- Holds the bearings of a ball screw and carries the gearmotor above it, inside a float's 145 mm hull bore.
- Datum: the thrust bearing's lower face, z up.
- Thrust bearing, 35 x 10 mm, from z = 0; ball bearing, 32 x 9 mm, from z = 22. A 20 mm hub turns between them.
- Guide tube below: bore 52 mm, top at z = 27, six radial 6.1 mm holes at z = 16, the first at 30°, 60° apart.
- Motor plate above at z = 98: 51.9 mm pilot 2 mm deep; M5 holes at r = 31, at 60, 120, 240 and 300°; 4 mm dowel at r = 31, 90°.
- A coupling with a 27 mm pinion turns on the axis. It drives a 59 mm gear wheel on an axis at x = −41, z = 76 to 90.
- Loads: 25.9 kN upward, 34.8 kN peak; 32.7 N m of motor torque. The motor plate also carries the batteries and electronics, about 4 kg.
- Six a year.

The heavy load enters low and leaves low, so the metal goes there. The thrust bearing sits in a 35.1 mm bore and pushes on its end face at z = 10: 25.9 kN on about 580 mm² is 45 MPa. Six tapped M6 holes lie just above, in solid metal. Screws there pass 4.3 kN each to the guide tube in shear.

I turn it from 6061-T6 bar. The 51.8 mm spigot and the thrust seat come first, so they share an axis. The ball bearing gets a light press fit.

Above, the part only has to stand off the motor, resist its torque and bear the 40 N of batteries and electronics on the motor plate. It is a 72 mm body bored to 52 mm, which also takes the plate's pilot. Two 62 mm round windows are milled from z = 38 up, one on each side. The 59 mm wheel clears its window by 1.5 mm. Two posts remain, with four M5 threads and a dowel hole in their ends.

The model, in CadQuery:

```python
"""Bearing housing."""

import math
import cadquery as cq

COARSE = {3: 0.5, 4: 0.7, 5: 0.8, 6: 1}  # ISO 261 pitches
EDGE = 0.5  # edge break and lead-in
FIT = 0.1  # play on the thrust bearing's diameter; the spigot has twice this
GUIDE_BORE = 52
SCREW_D = 20
THRUST_D = 35
THRUST_H = 10
BEARING_D = 32
BEARING_GRIP = 0.02
HOUSING_D, HOUSING_H, HOUSING_SPIGOT, HOUSING_WEB, HOUSING_FLOOR, HOUSING_EYE = 72, 98, 27, 22, 32, 27
HOUSING_SCREW_Z, HOUSING_SCREW_ANGLES = 16, (30, 90, 150, 210, 270, 330)
POST_R = 31
POST_ANGLES = (60, 120, 240, 300)
DOWEL_HOLE = 3.97
DOWEL_DEPTH = 7
WINDOW_D = 62
WINDOW_FLOOR = 38
MODULE = 1
PINION_TEETH = 25
WHEEL_TEETH = 57
POT_AT = (-MODULE * (PINION_TEETH + WHEEL_TEETH) / 2, 0)
GEARHEAD_D = 52


def polar(r, angle):
    return r * math.cos(math.radians(angle)), r * math.sin(math.radians(angle))


def half_section(*corners):
    """A section to revolve, through (r, z) corners. A third size chamfers that corner."""
    points = []
    for i, (r, z, *size) in enumerate(corners):
        if not size:
            points.append((r, z))
            continue
        for near in (corners[i - 1], corners[(i + 1) % len(corners)]):
            t = size[0] / math.dist((r, z), near[:2])
            points.append((r + t * (near[0] - r), z + t * (near[1] - z)))
    return cq.Workplane("XZ").polyline(points).close()


def tapped_holes(body, points, d, depth, pitch=None):
    """Blind threads, with their cores drilled three pitches deeper."""
    pitch = pitch or COARSE[d]
    return body.pushPoints(points).hole(d, depth).pushPoints(points).hole(d - pitch, depth + 3 * pitch)


spigot, r, room, thrust, seat = (GUIDE_BORE - 2 * FIT) / 2, HOUSING_D / 2, GEARHEAD_D / 2, (THRUST_D + FIT) / 2, (BEARING_D - BEARING_GRIP) / 2
housing = half_section(
    (thrust, 0, EDGE), (spigot, 0, EDGE), (spigot, HOUSING_SPIGOT), (r, HOUSING_SPIGOT, 1), (r, HOUSING_H, EDGE), (room, HOUSING_H, EDGE), (room, HOUSING_FLOOR), (seat, HOUSING_FLOOR, EDGE),
    (seat, HOUSING_WEB), (HOUSING_EYE / 2, HOUSING_WEB), (HOUSING_EYE / 2, HOUSING_WEB - 2), (SCREW_D / 2 + 1, HOUSING_WEB - 2), (SCREW_D / 2 + 1, THRUST_H), (thrust, THRUST_H),
).revolve(360, (0, 0, 0), (0, 1, 0))

windows = (
    cq.Workplane("XY", origin=(0, 0, WINDOW_FLOOR))
    .pushPoints([(side * POT_AT[0], 0) for side in (-1, 1)])
    .circle(WINDOW_D / 2)
    .extrude(HOUSING_H)
)
housing = housing.cut(windows)

screw_hole = cq.Workplane("YZ", origin=(SCREW_D / 2, 0, HOUSING_SCREW_Z)).circle(6 / 2).extrude(spigot - SCREW_D / 2)
for angle in HOUSING_SCREW_ANGLES:
    housing = housing.cut(screw_hole.rotate((0, 0, 0), (0, 0, 1), angle))

housing = housing.copyWorkplane(cq.Workplane("XY", origin=(0, 0, HOUSING_H)))
housing = tapped_holes(housing, [polar(POST_R, a) for a in POST_ANGLES], 5, 12)
housing = housing.pushPoints([(0, POST_R)]).hole(DOWEL_HOLE, DOWEL_DEPTH)

result = housing
```
